The safety controller of our driverless truck needs its own reading of the steered wheel's angle. The wheel turns with a ring gear of 100 teeth, module 2.5, 20° pressure angle, 18 mm wide, in 42CrMo4, its teeth thinned by 0.15 mm. A multi-turn encoder hangs with its axis 147.5 mm from the ring's axis. Design the gear that joins them.

The encoder's shaft is 10 mm in diameter and 11.5 mm long below a 12 mm shoulder, which lies 2 mm under the ring's top face. It has a 3 mm key whose top is 6.2 mm from the axis, and an M4 screw with a 15 mm washer at its end. The wheel steers 90° either way. Torque is only the encoder's friction, but lost motion must stay under a quarter of a degree at the wheel. The mesh is greased and open to dust. We build 200 trucks a year.

Centre distance and module fix the count: 2 × 147.5 / 2.5 = 118 teeth, less the ring's 100, leaves 18. That is just above the 17 where 20° teeth start to be undercut.

Load decides nothing here, but wear would show up as a false angle, so I match the ring's 42CrMo4, turned, hobbed and blackened. These teeth are also thinned by 0.15 mm. The pair then has 0.3 mm of backlash on a 125 mm radius, 0.14° at the wheel: inside the limit, with room for scatter in the centre distance.

The gear is 12 mm wide, 0.5 mm more than the shaft's seat, so the end washer clamps the gear and not the shaft. All of that width lies within the ring's 18. The broached keyway reaches 6.4 mm from the axis and clears the key by 0.2. Both ends of the bore are chamfered 0.5 mm.

The part in FreeCAD (millimetres):

```python
"""Encoder pinion."""

import math
import FreeCAD as App
import Part
from FreeCAD import Vector

MODULE = 2.5
PINION_TEETH = 18
BACKLASH = 0.15


def polar(r, degrees):
    return r * math.cos(math.radians(degrees)), r * math.sin(math.radians(degrees))


def outline(corners):
    """A face from corners (u, v, 0). Through a point (u, v, None) runs an arc, from the corner before it to the one after."""
    marks = [(Vector(u, v, 0), kind is None) for u, v, kind in corners]
    edges = []
    for k, (p, middle) in enumerate(marks):
        q, curved = marks[(k + 1) % len(marks)]
        if middle:
            edges.append(Part.Arc(marks[k - 1][0], p, q).toShape())
        elif not curved:
            edges.append(Part.LineSegment(p, q).toShape())
    return Part.Face(Part.Wire(edges))


def gear_outline(teeth):
    """Involute teeth of 20 degrees, a tooth on +y."""
    pitch_r = MODULE * teeth / 2
    base, root, tip = pitch_r * math.cos(math.radians(20)), pitch_r - 1.25 * MODULE, pitch_r + MODULE
    roll = lambda r: math.tan(a := math.acos(base / max(r, base))) - a
    half = lambda r: math.degrees((math.pi * MODULE / 2 - BACKLASH) / (2 * pitch_r) + roll(pitch_r) - roll(r))
    low = max(base, root + 0.3 * MODULE)
    flank = [(root, half(low) + math.degrees(0.12 * MODULE / root), 0), (low, half(low), 0)]
    flank += [(r, half(r), None if k % 2 else 0) for k in range(1, 5) for r in [low + (tip - low) * (k / 4) ** 1.5]]
    tooth = [(r, -a, kind) for r, a, kind in flank] + flank[::-1]
    return [(*polar(r, 90 + a + 360 * k / teeth), kind) for k in range(teeth) for r, a, kind in tooth]


ANGLE_PINION_W = 12
ANGLE_BORE = 10
ANGLE_KEY_W = 3
ANGLE_KEY_TOP = ANGLE_BORE / 2 + 1.4
wide = ANGLE_PINION_W
key_w = ANGLE_KEY_W
key_top = ANGLE_KEY_TOP

gear = outline(gear_outline(PINION_TEETH)).extrude(Vector(0, 0, wide))

# Bore, chamfered 0.5 at both ends
bore_r = ANGLE_BORE / 2
gear = gear.cut([
    Part.makeCylinder(bore_r, wide),
    Part.makeCone(bore_r + 0.5, bore_r, 0.5),
    Part.makeCone(bore_r, bore_r + 0.5, 0.5, Vector(0, 0, wide - 0.5)),
])

gear = gear.cut(Part.makeBox(key_top, key_w, wide, Vector(0, -key_w / 2, 0)))  # DIN 6885 keyway

result = gear
Part.show(result)
```
